A track's sprocket is driven by a shaft that leaves a hull through its side. This housing carries the shaft's bearings, so that track pull stays off the gearbox inside. All distances run outward from the hull's outer face.

- Hull side: −5 to 0 mm, bored 90.
- Gearbox: face at −5.4, with a recess 90 across and 10.6 deep, and six M8 threads on a 106 circle. A fibre gasket, 0.4 thick when squeezed, fills the gap to the hull side and seals the hull's six bolt holes.
- A frame plate bears on the housing at 67. It has a 68 hole and the same bolt circle.
- Bearings 40 × 80 × 18 lie at −9 to 9 and 37 to 55, against shaft shoulders between them.
- A rotating hub 55 across enters from outside as far as 57; a 55 × 72 × 8 seal runs on it.
- Sprocket load: 4 kN radially at 94.
- It stands in muddy water up to 300 mm deep; the hull must stay dry.
- Needed: 200 a year.

The sprocket hangs 48 mm outside the outer bearing's middle, and the bearings are 46 mm apart. The outer one therefore carries 4 × 94 / 46 = 8.2 kN, which a 6208 bears statically.

Alignment matters most, so the housing is turned from thick S235 tube with both bearing seats, seal bore and spigot in one chucking. One bore of 79.98 takes both bearings. It ends in a shoulder at 55 mm, behind which a 72 mm bore holds the seal. A circlip groove retains the inner bearing.

The 89.95 spigot centres the housing in hull and gearbox alike. An O-ring groove of 86.9 lies within the hull plate's thickness and squeezes a 2 mm ring to 1.55.

The body is 124 across. Six 9 mm holes run right through it, so long bolts clamp housing, hull and gearbox together, with 8.5 mm of steel left between hole and bearing.

CAD program (FreeCAD, mm):

```python
"""Bearing housing. z runs outward from the vehicle's middle plane; the hull's outer face lies at z = 218."""

from math import cos, radians, sin
import FreeCAD as App
import Part
from FreeCAD import Vector

CLEAR = {3: 3.4, 4: 4.5, 5: 5.5, 6: 6.6, 8: 9, 10: 11, 12: 13.5}  # ISO 273 medium
HULL_W = 436
TRACK_X = 312
PLATE_T, PLATE_GAP = 5, 44
PLATE_OUT = PLATE_GAP / 2 + PLATE_T
HOUSING_PCD = 106
HOUSING_SPIGOT = 90
INNER_BEARING_Z = 209
HOUSING = dict(start=203, outer=[(HOUSING_SPIGOT - 0.05, HULL_W / 2), (124, TRACK_X - PLATE_OUT)], bore=[(79.98, 273), (72, TRACK_X - PLATE_OUT)])


def polar(r, angle, about=(0, 0)):
    return about[0] + r * cos(radians(angle)), about[1] + r * sin(radians(angle))


def bolt_circle(d, count, start=0, about=(0, 0)):
    return [polar(d / 2, start + 360 * k / count, about) for k in range(count)]


def half_section(start, outer, bore=(), edge=0.5):
    """Face of a turned piece. A run is (diameter, end) or, for a cone, (from, to, end); square outside corners are chamfered."""
    def chain(runs):
        ends = [start, *(run[-1] for run in runs)]
        return [p for run, z in zip(runs, ends) for p in ((run[0] / 2, z), (run[-2] / 2, run[-1]))]
    points = [Vector(x, 0, z) for x, z in dict.fromkeys(chain(outer) + chain(bore or [(0, outer[-1][-1])])[::-1])]
    corners = []
    for a, p, b in zip(points[-1:] + points, points, points[1:] + points[:1]):
        u, v = (p - a).normalize(), (b - p).normalize()
        broken = edge and p.x > 0 and u.cross(v).y < -0.999 and min((p - a).Length, (b - p).Length) > 1.5 * edge
        corners += [p - u * edge, p + v * edge] if broken else [p]
    return Part.Face(Part.makePolygon(corners + corners[:1]))


def holes(z, points, d, depth):
    return [Part.makeCylinder(d / 2, depth, Vector(x, y, z - depth)) for x, y in points]


def groove(d0, d1, z0, z1):
    base = Vector(0, 0, z0)
    return Part.makeCylinder(d1 / 2, z1 - z0, base).cut(Part.makeCylinder(d0 / 2, z1 - z0, base))


housing = half_section(**HOUSING).revolve(Vector(0, 0, 0), Vector(0, 0, 1), 360)  # bored for two 6208 bearings and a 55 x 72 seal
housing = housing.cut(groove(86.9, HOUSING_SPIGOT, 214, 216.8))  # for an 87 x 2 O-ring
housing = housing.cut(groove(79, 83.5, INNER_BEARING_Z - 2.65, INNER_BEARING_Z))  # DIN 472
for hole in holes(TRACK_X, bolt_circle(HOUSING_PCD, 6), CLEAR[8], TRACK_X):
    housing = housing.cut(hole)

result = housing
Part.show(result)
```
